- Passes torque from a servo's motor pinion to the next gear, in two steps of 40:9.
- Datum: the face it rests on, z = 0, a 3.6 mm boss round a fixed 1.5 mm steel pin.
- Driven by: brass pinion, 9 teeth, module 0.3, 20°, shift +0.45, axis 7.35 mm away, z = -0.6 to 1.2.
- Drives: acetal wheel, 40 teeth, module 0.35, 20°, shift -0.4, axis 8.55 mm away on the same side, z = 1.4 to 3.4.
- Another gear rests on its top at z = 4.0.
- Case columns come within 6.5 mm of the pin's axis.
- Stall torque 14 mN m; 2,410 rpm at full speed. Greased, 0 to 40 °C.
- Quantity: 200,000 a year.

This gear turns fast under little load and runs against brass and acetal. Nylon, PA6, suits both partners. It is moulded with both tooth sets and the bore's pin in one mould half, so they run true to each other.

The 40-tooth wheel is 12.45 mm across and clears the columns by about 0.25 mm. It is 1.1 mm thick and ends 0.6 mm below the next wheel. A dish 0.3 mm deep lets it sit lower than the boss face, which gains that room.

The 9-tooth pinion has a 2.45 mm root circle. With a 1.56 mm bore, 0.45 mm of wall is left, so a thicker pin would weaken it. At stall its roots reach an estimated 42 MPa, against 45 MPa for moist nylon. That margin is thin and must be tested. Backlash of 0.09 mm on the wheel leaves room for the nylon to swell.

The model, in build123d:

```python
"""First gear. z = 0 is the wheel's underside, 0.3 mm below the boss face that the gear rests on."""

import math
from collections import namedtuple
from build123d import *

LEAD_IN = 0.3  # chamfer at the bore's lower end
Stage = namedtuple("Stage", "module pinion wheel pressure_angle shift pinion_addendum wheel_addendum clearance backlash")
STAGE_1 = Stage(0.3, 9, 40, 20, 0.45, 1.4, 0.75, 0.35, 0.09)
STAGE_2 = Stage(0.35, 9, 40, 20, 0.4, 1.3, 0.7, 0.3, 0.09)
GEAR_BORE = 1.56
WHEEL_GAP = 0.6
FIRST_Z, FIRST_FACE, FIRST_DISH_D, FIRST_DISH_H = 23.2, 1.1, 4.8, 0.3
SECOND_FACE = 2
SECOND_Z = FIRST_Z + FIRST_FACE + WHEEL_GAP
THIRD_Z = SECOND_Z + SECOND_FACE + WHEEL_GAP
FIRST_H = THIRD_Z - FIRST_Z
ON_BASE = (Align.CENTER, Align.CENTER, Align.MIN)
FROM_TOP = (Align.CENTER, Align.CENTER, Align.MAX)


def level(z):
    return Plane.XY.offset(z)


def polar(radius, radians):
    return radius * math.cos(radians), radius * math.sin(radians)


def gear_plan(stage, teeth, shift, addendum, dedendum, thinning=0):
    """An involute spur gear with fully rounded roots; a tooth points along +x."""
    pressure, step = math.radians(stage.pressure_angle), 2 * math.pi / teeth
    pitch_r = stage.module * teeth / 2
    base_r, tip_r, root_r = pitch_r * math.cos(pressure), pitch_r + stage.module * addendum, pitch_r - stage.module * dedendum

    def roll(r):
        return math.sqrt(max((r / base_r) ** 2 - 1, 0))

    def half(rolled):
        """Half the angle that the tooth takes up where its involute has rolled so far."""
        return (math.pi / 2 + 2 * shift * math.tan(pressure) - thinning / stage.module) / teeth + math.tan(pressure) - pressure - rolled + math.atan(rolled)

    def flank(rolled, turn=0, side=1):
        return polar(base_r * math.hypot(1, rolled), turn + side * half(rolled))

    # the root's round touches both flanks; where it lies under the base circle it undercuts them
    round_r = 0
    for _ in range(20):
        round_r = base_r * (step / 2 - half(roll(root_r + round_r)))
    foot, tip = max(roll(root_r + round_r) - round_r / base_r, 0), roll(tip_r)
    rolls = [foot + (tip - foot) * math.sqrt(k / 6) for k in range(7)]
    with BuildLine() as tooth:
        for side in (-1, 1):
            Spline(*[flank(rolled, side=side) for rolled in rolls])
        ThreePointArc(flank(tip, side=-1), (tip_r, 0), flank(tip))
        ThreePointArc(flank(foot), polar(root_r, step / 2), flank(foot, step, -1))
    with BuildSketch() as plan:
        add(Face(Wire([place * edge for place in PolarLocations(0, teeth).local_locations for edge in tooth.edges()])))
    return plan.sketch


def pinion_plan(stage):
    return gear_plan(stage, stage.pinion, stage.shift, stage.pinion_addendum, stage.wheel_addendum + stage.clearance)


def wheel_plan(stage):
    return gear_plan(stage, stage.wheel, -stage.shift, stage.wheel_addendum, stage.pinion_addendum + stage.clearance, stage.backlash)


def mouth(d, size=LEAD_IN, down=False, mode=Mode.SUBTRACT):
    """The lead-in of a hole that runs up (or down) from the present places."""
    if down:
        Cone(d / 2, d / 2 + size, size, align=FROM_TOP, mode=mode)
    else:
        Cone(d / 2 + size, d / 2, size, align=ON_BASE, mode=mode)


with BuildPart() as gear:
    with BuildSketch():
        add(wheel_plan(STAGE_1))
    extrude(amount=FIRST_FACE)
    with BuildSketch(level(FIRST_FACE)):
        add(pinion_plan(STAGE_2))
    extrude(amount=FIRST_H - FIRST_FACE)
    Cone(FIRST_DISH_D / 2, FIRST_DISH_D / 2 - FIRST_DISH_H, FIRST_DISH_H, align=ON_BASE, mode=Mode.SUBTRACT)
    Cylinder(GEAR_BORE / 2, FIRST_H, align=ON_BASE, mode=Mode.SUBTRACT)
    with Locations((0, 0, FIRST_DISH_H)):
        mouth(GEAR_BORE)

result = gear.part
```
